- Closes the motor space of a robot joint and holds the shaft's rear bearing. 4,000 a year, inside a closed housing.
- Datum: the bearing's motor-side face, z = 0, with z away from the motor. The bearing is 24 × 5 mm and thrusts up to 64 N either way.
- The motor's sleeve, bore 60 mm, ends at z = 1 with a lead-in 0.4 mm long. Three faced pads with M3 threads stand up to z = 1.5 at radius 34.5 mm, at 30°, 150° and 270°.
- Brake discs 24 mm across turn just below z = 0, and a brake star 32.6 mm across turns below z = −4. An encoder hub 17.8 mm across passes up from the bearing.
- At z = 6 stand a solenoid (radius 19.5 mm, 240°, 10 mm nose, two M2 screws 9.5 mm either side of its axis on a line turned 5° from x toward y), an encoder reader (M2 at x = −16, y = ±7) and three M2.5 standoffs at radius 35 mm, at 90°, 210° and 330°.
- The solenoid's pin has a 9.8 mm head and takes about 40 N sideways.
- Housing bosses reach in to radius 33.5 mm at 60°, 180° and 300°. Motor leads rise at 120° and wires with plugs at 0°.

The bearing must run true to the motor, so its seat and the spigot that centres the plate are turned in one setting from 6061-T6. The notches and holes are milled afterwards.

The spigot is 59.97 mm across and reaches 2 mm below the bearing, because the sleeve ends 0.5 mm short of the rim and its lead-in takes another 0.4 mm. About 2.2 mm of it centres. Inside, this skirt is bored to 26 mm, which clears the brake discs by 1 mm.

The bearing's seat is 24.03 mm, sized for retaining compound, since thrust comes from both sides. A lip of 21 mm bore stops the bearing on one side and passes the encoder's hub.

The 10 mm hole centres the solenoid and lets the pin's head through from above. Below it an 11 mm slot opens the spigot round the pin. The 78 mm rim, 4.5 mm thick, is notched for bosses, leads and plugs.

The part in build123d (millimetres):

```python
"""Large rear plate."""

from dataclasses import dataclass
from math import cos, radians, sin
from build123d import *

GAP = 1  # between a socket's end and the next barrel
RING_T = 0.75
FIT = 0.015
LEAD_IN = 0.4
WEB = 5
BEARING_R = 12
BEARING_W = 5
Z_SPLINE = 4
HAT_T = 2
WASHER_T = 0.8
LINING_T = 0.5
CLUTCH_R = 12
CLUTCH_FITTED = 1.6
SPRING_SEAT_H = 1.1
STAR_T = 1.5
PLATE_T, PLATE_SPIGOT, PLATE_BORE_R = 6, 1.5, 10.5  # rear plate
SKIRT, SKIRT_BORE_R, PIN_SLOT = 2, 13, 11  # the plate's spigot runs on past its bearing, slotted for the brake pin
STANDOFF = 9
BUSH_TOP, LONG_BUSH_TOP = 11, 20  # the long one gives the large joints' thicker wires their length to twist
BRAKE_R = 19.5
BRAKE_ANGLE = 240
SOLENOID_PILOT = 10
EAR_R = 9.5
EAR_ANGLE = 5
LEAD_ANGLE = 120  # motor leads
READER_SCREWS = ((-16, 7), (-16, -7))
NOTCH_R, WIRE_NOTCH_W, WIRE_NOTCH_R = 5, 15, 3.2  # round the cap bosses, and toward the port
CAP_ANGLES, PLATE_ANGLES, STANDOFF_ANGLES = (60, 180, 300), (30, 150, 270), (90, 210, 330)
CLEAR = {2: 2.4, 2.5: 2.9, 3: 3.4, 4: 4.5, 6: 6.6, 8: 9}


@dataclass(eq=False)
class Module:
    """One size of joint. z runs from the barrel's output end to the cap, and the port looks along +x."""

    name: str
    r: float  # barrel
    h: float  # height of the port's axis
    port: float  # end of the port
    recess: float  # depth of a socket, and length of the seat of its flat ring
    blend: float  # between barrel and port
    rim: float  # height of the slanted rim on the axis
    slant: float
    top: float  # of the cap
    near_round: tuple  # the cap's shoulder at the port: across, high
    far_round: tuple  # and opposite
    cap_screw_r: float
    cap_screws: tuple  # lengths, near and far
    pockets: tuple  # depths of their seats
    spigot_r: float
    seam_screw: int
    seam_count: int
    gear_size: int
    spline_r: float
    spline_w: float
    roller_w: float
    track: tuple  # the row of crossed rollers: radius, distance from the bearing's front, half its diagonal
    gear_screw: float
    gear_count: int
    output_count: int
    gear_screw_len: int
    output_screw_len: int
    stator_r: float
    air_gap_r: float
    rotor_bore_r: float
    stack: float
    overhang: float
    slots: int
    board_r: float
    notch_x: float  # floor of the notch toward the port: a supply plug passes between it and the barrel
    clutch_t: float  # strip of the brake's wave spring
    clutch_n: int  # and its force as fitted
    motor_nm: tuple  # without end, peak
    nm_per_amp: float
    gear_nm: tuple  # the gear's limits: mean of a cycle, starts and stops, emergency stop
    rated: float  # of the joint: the lesser of motor and gear
    peak: float
    speed: float

    def __post_init__(self):
        self.amps = round(self.motor_nm[0] / self.nm_per_amp, 1)
        self.seat_r = self.r - RING_T
        self.bore_r = self.spigot_r + 0.5
        self.pitch_r = self.gear_size * 1.27
        self.gear_bolt_r = self.bore_r - self.gear_screw - 0.5
        self.output_bolt_r = self.spline_r - self.gear_screw
        self.lead_r = self.stator_r + 4.5
        self.standoff_r = self.board_r - 4
        self.collar_r = max(CLUTCH_R, self.rotor_bore_r + 2)
        self.bush_top = LONG_BUSH_TOP if self.name == "Large" else BUSH_TOP
        self.z_face = -GAP - self.recess
        self.z_roller = Z_SPLINE + self.spline_w
        self.z_hat = self.z_roller + self.roller_w
        self.z_seat = self.z_hat + HAT_T
        self.z_web = self.z_seat + WEB
        self.z_stack = self.z_web + 1 + self.overhang
        self.z_collar = self.z_stack + self.stack + 2
        self.z_leads = self.z_stack + self.stack + self.overhang
        self.z_star = self.z_leads + 2.6
        self.z_washer = self.z_star + STAR_T + LINING_T
        self.z_spring = self.z_washer + WASHER_T
        self.z_hub = self.z_spring + CLUTCH_FITTED
        self.z_plate = self.z_hub + SPRING_SEAT_H
        self.z_sleeve = self.z_plate + PLATE_SPIGOT
        self.z_deck = self.z_plate + PLATE_T
        self.z_ring = self.z_deck + 3.8
        self.z_board = self.z_deck + STANDOFF
        self.z_output_heads = self.z_roller + 5 - self.output_screw_len


LARGE = Module("Large", r=45, h=60, port=58.8, recess=9, blend=7, rim=90, slant=20, top=115, near_round=(7, 4), far_round=(18, 18), cap_screw_r=38, cap_screws=(25, 35), pockets=(5.5, 13),
               spigot_r=41, seam_screw=4, seam_count=10, gear_size=17, spline_r=30, spline_w=6.5, roller_w=18, track=(31, 9, 3.2), gear_screw=3, gear_count=12, output_count=16, gear_screw_len=25, output_screw_len=20,
               stator_r=30, air_gap_r=21.5, rotor_bore_r=16.5, stack=16, overhang=4.5, slots=18, board_r=39, notch_x=33.5, clutch_t=0.25, clutch_n=70, motor_nm=(0.58, 0.8), nm_per_amp=0.12, gear_nm=(39, 54, 110), rated=39, peak=54, speed=180)
DOWN = (Align.CENTER, Align.CENTER, Align.MAX)


def polar(radius, angle, z=0):
    return (radius * cos(radians(angle)), radius * sin(radians(angle)), z)


def circle_of(radius, count, start, z):
    return [Pos(polar(radius, start + k * 360 / count, z)) for k in range(count)]


def figure(points, plane=Plane.XY):
    """A closed outline through (u, v) or (u, v, corner radius)."""
    with BuildSketch(plane) as sketch:
        with BuildLine():
            Polyline(*[p[:2] for p in points], close=True)
        make_face()
        for u, v, radius in (p for p in points if len(p) == 3):
            fillet(sketch.vertices().sort_by_distance((u, v, 0))[0], radius)
    return sketch.sketch


def turned(points, mode=Mode.ADD):
    revolve(figure(points, Plane.XZ), Axis.Z, mode=mode)


def drilled(places, d, depth):
    with Locations(*places):
        Cylinder(d / 2, depth, align=DOWN, mode=Mode.SUBTRACT)


def plate_holes(s, z):
    return [Pos(polar(s.lead_r, angle, z)) for angle in PLATE_ANGLES]


def tongues(radius, width, z, angles=CAP_ANGLES):
    """Round-ended strips that run outward from a circle."""
    with BuildSketch(Plane.XY.offset(z)) as sketch:
        with Locations(*[Rot(0, 0, angle) * Pos(radius + 6, 0) for angle in angles]):
            SlotCenterToCenter(12, width)
    return sketch.sketch


def standoff_places(s, z):
    return [Pos(polar(s.standoff_r, angle, z)) for angle in STANDOFF_ANGLES]


def edge_notches(s, z):
    """Room for the cap bosses, and for the wires that come up from the port and from the motor."""
    with BuildSketch(Plane.XY.offset(z)) as notches:
        add(tongues(s.cap_screw_r, 2 * NOTCH_R, 0))
        add(tongues(s.lead_r + 1.5, 2 * NOTCH_R, 0, [LEAD_ANGLE]))
        with Locations((s.notch_x, 0)):
            RectangleRounded(12, WIRE_NOTCH_W, WIRE_NOTCH_R, align=(Align.MIN, Align.CENTER))
    return notches.sketch


def rear_plate_lines(s):
    r = s.stator_r - FIT
    outside = [(r - LEAD_IN, -SKIRT), (r, LEAD_IN - SKIRT), (r, PLATE_SPIGOT), (s.board_r, PLATE_SPIGOT), (s.board_r, PLATE_T)]
    bore = [(SKIRT_BORE_R, -SKIRT), (SKIRT_BORE_R, 0), (BEARING_R + LEAD_IN, 0), (BEARING_R + FIT, LEAD_IN), (BEARING_R + FIT, BEARING_W), (PLATE_BORE_R, BEARING_W), (PLATE_BORE_R, PLATE_T)]
    return outside, bore


def solenoid_screws(z):
    return [Pos(polar(BRAKE_R, BRAKE_ANGLE)) * ear for ear in circle_of(EAR_R, 2, EAR_ANGLE, z)]


s = LARGE

outside, bore = rear_plate_lines(s)
with BuildPart() as plate:
    turned(outside + bore[::-1])
    extrude(edge_notches(s, -SKIRT), amount=SKIRT + PLATE_T, mode=Mode.SUBTRACT)
    drilled(plate_holes(s, PLATE_T), CLEAR[3], PLATE_T)
    drilled(standoff_places(s, PLATE_T), 2.5, PLATE_T)
    drilled([Pos(x, y, PLATE_T) for x, y in READER_SCREWS] + solenoid_screws(PLATE_T), 2, SKIRT + PLATE_T)
    drilled([Pos(polar(BRAKE_R, BRAKE_ANGLE, PLATE_T))], SOLENOID_PILOT, PLATE_T)
    extrude(tongues(BRAKE_R, PIN_SLOT, -SKIRT, [BRAKE_ANGLE]), amount=SKIRT + PLATE_SPIGOT, mode=Mode.SUBTRACT)

result = plate.part
```
